Subject: adjustable mounting for a pump's belt motor.

Take the motor shaft as datum, with the driven pulley 44 mm straight above. The motor is a NEMA 17: 22 mm pilot, 2 mm high, and M3 threads on a 31 mm square. On the shaft side stands a fixed bracket, a fork with 42 mm between its legs. It has two M4 threads, at ±28.5 mm and 13 mm below the shaft.

The shaft must move about 1.5 mm up or down to tension the belt, and then lock. Total belt pull is about 17 N, to be set repeatably with a spring balance. A slotted sensor reads a disc on the shaft and must stay aligned with it through every adjustment; it has two M3 screws, 18 mm apart and 25.5 mm below the shaft. The deck is 30 mm above the shaft and the floor 35 mm below. Dry, indoors. 1,000 a year.

If motor and sensor sit on the same plate, no adjustment can misalign them. So the whole plate moves: it swings on one M4 screw, and the other locks it in a slot.

The slot has 6 mm between its centres, 57 mm from the pivot. Measured sideways, the shaft is half as far from the pivot, so it moves up or down by 1.5 mm. Over that short arc a straight slot strays by under 0.1 mm, within the screw's clearance.

A 3.4 mm hole in the lower corner takes the spring balance. It lies 59.5 mm sideways from the pivot, so a pull of 8 N there, straight away from the deck, gives 8 × 59.5 / 28.5 = 17 N at the belt. The pump stands on end for this, with the motor shaft upright. Otherwise the weight of motor and plate, nearly 3 N, adds to the belt's pull, or takes from it if the pump is upside down.

Everything is flat, so it is laser cut from 2 mm steel, 72 × 52 mm, and zinc plated. The 22.5 mm hole clears the pilot, and 4.2 mm holes take pressed-in nuts for the sensor.

The part in OpenSCAD (millimetres):

```openscad
// Motor plate.

$fn = 96;

M3_CLEAR = 3.4;
M4_CLEAR = 4.5;
CLINCH_D = 4.2;
CORNER_R = 3;
MOTOR_BOLTS = 31;
BRACKET_T = 2;
BRACKET_W = 72;
PLATE_H = 52;
PLATE_DROP = 31;
PILOT_HOLE = 22.5;
// motor and sensor swing on one screw, and another locks them in a slot
PIVOT_AT = [-28.5, -13];
LOCK_AT = [28.5, -13];
TENSION = 6;
HOOK_AT = [31, -26];  // a spring balance pulls here with 8 N to tension the belt; then it takes a cable tie
SENSOR_DROP = 25.5;
SENSOR_PITCH = 18;
MOTOR_SCREWS = [for (x = [-1, 1], y = [-1, 1]) [x, y] * MOTOR_BOLTS / 2];
SENSOR_SCREWS = [for (x = [-1, 1]) [x * SENSOR_PITCH / 2, -SENSOR_DROP]];
PLATE_HOLES = [
    [PILOT_HOLE, [[0, 0]]],      // pilot
    [M3_CLEAR, MOTOR_SCREWS],    // motor screws
    [CLINCH_D, SENSOR_SCREWS],   // clinch nuts
    [M4_CLEAR, [PIVOT_AT]],      // pivot
    [M3_CLEAR, [HOOK_AT]],       // hook
];

module rounded_rectangle(w, h, r) {
    offset(r = r)
        square([w - 2 * r, h - 2 * r], center = true);
}

module slot(length, d) {
    hull()
        for (y = [-1, 1])
            translate([0, y * length / 2])
                circle(d = d);
}

module plate() {
    linear_extrude(height = BRACKET_T)
        difference() {
            translate([0, PLATE_H / 2 - PLATE_DROP])
                rounded_rectangle(BRACKET_W, PLATE_H, CORNER_R);
            for (hole = PLATE_HOLES, at = hole[1])
                translate(at)
                    circle(d = hole[0]);
            translate(LOCK_AT)
                slot(TENSION, M4_CLEAR);
        }
}

plate();
```
